- One of two posts, 140 mm apart, that form the mast of a reception robot. 2,000 a year.
- Datum: centre of the foot, on the deck.
- The top plate slopes down to the front by 20° and crosses the centre line 836.7 mm up.
- Brackets bear on the front and rear faces, 25 mm ahead of and behind the centre line, with M5 screws on the middle of each face.
- Front heights: 24, 54, 210.2, 438.2, 616.2, 660.2, 783.6, 801.6.
- Rear heights: 24, 54, 210.2, 408.2, 564.2, 600.2, 660.2, 801.8, 819.8.
- Side covers: M4 screws from the outer side, 20 mm ahead of centre at 604.2 and 737.2, 20 mm behind it at 682.2.
- Load: half of a 20 N push at the top of the screen, 1,150 mm above the foot.
- Cables run between the posts.

Seventeen M5 threads decide the section, not the load. Half the push gives 11.5 N m at the foot, and the drilled section's modulus of about 7,400 mm³ keeps that to 1.5 MPa.

I use an aluminium extrusion of 25 × 50 mm. Its side walls are 5 mm thick, but the front and rear ends are 10 mm thick, so each M5 screw gets 9 to 10 mm of thread without a nut inside the tube. The M4 side holes also lie in these solid ends.

The side holes go right through. The same piece therefore stands on the left or the right, and there is only one part to stock. A single saw cut at 20° lets the top follow the sloping plate. The hollow middle saves mass.

The part in CadQuery (millimetres):

```python
"""Upright. An extrusion with thick ends to tap. Its foot is z = 0; the side holes go through, so that it serves on both sides."""

import math
import cadquery as cq

WALL = 3.0
MID = 10  # y of the posts' centre line on the robot, whose front lies towards -y
SLOT_HIGH = 200
SHOULDER_Z, SHOULDER_SLOPE = 1058, 20
DECK_T = 4.76
DECK_Z = SLOT_HIGH + WALL
DECK_TOP = DECK_Z + DECK_T
MAST_W = 25
MAST_D = 50
MAST_WALL = 5
MAST_END = 10
MAST_FRONT = MID - MAST_D / 2
MAST_REAR = MID + MAST_D / 2
FRONT_LEVELS, REAR_LEVELS = (690, 912), (660, 912)
SKIRT_FIX_Z = 462
SIDE_FIX = [(MID - (MAST_D - MAST_END) / 2, z) for z in (812, 945)] + [(MID + (MAST_D - MAST_END) / 2, 890)]
TOP_Z = -8  # the top plate's upper face, in the shoulder frame
SPEAKER_Z = 790
FOOT_ROWS = (24, 54)
DROP_FIX = 44
SPEAKER_STEP, AMP_Z = 36, 824
TOP_ANGLE_ROWS = (26, 44)

UNDER_TOP = TOP_Z - DECK_T


def mast_top(y):
    return SHOULDER_Z + UNDER_TOP / math.cos(math.radians(SHOULDER_SLOPE)) + (y - MID) * math.tan(math.radians(SHOULDER_SLOPE))


MAST_HOLES = [[*(DECK_TOP + z for z in FOOT_ROWS), *(z - DROP_FIX for z in (SKIRT_FIX_Z, *levels)), *more, *(mast_top(y) - z for z in TOP_ANGLE_ROWS)]
              for levels, more, y in ((FRONT_LEVELS, [AMP_Z], MAST_FRONT), (REAR_LEVELS, [SPEAKER_Z + s * SPEAKER_STEP / 2 for s in (1, -1)], MAST_REAR))]

MAST_SECTION = ((MAST_W, MAST_D), (MAST_W - 2 * MAST_WALL, MAST_D - 2 * MAST_END))

part = (
    cq.Workplane("XY")
    .rect(*MAST_SECTION[0])
    .rect(*MAST_SECTION[1])
    .extrude(900)
)
above = (
    cq.Workplane("YZ")
    .polyline([
        (MAST_FRONT - MID, mast_top(MAST_FRONT) - DECK_TOP),
        (MAST_REAR - MID, mast_top(MAST_REAR) - DECK_TOP),
        (MAST_REAR - MID, 910),
        (MAST_FRONT - MID, 910),
    ])
    .close()
    .extrude(MAST_W, both=True)
)
part = part.cut(above)

for way, heights in zip((-1, 1), MAST_HOLES):
    part = part.cut(
        cq.Workplane("XZ", origin=(0, way * (MAST_D / 2 - MAST_END - 1), 0))
        .pushPoints([(0, z - DECK_TOP) for z in heights])
        .circle(5 / 2)
        .extrude(-way * (MAST_END + 2))
    )

part = part.cut(
    cq.Workplane("YZ")
    .pushPoints([(y - MID, z - DECK_TOP) for y, z in SIDE_FIX])
    .circle(4 / 2)
    .extrude(30, both=True)
)

result = part
```
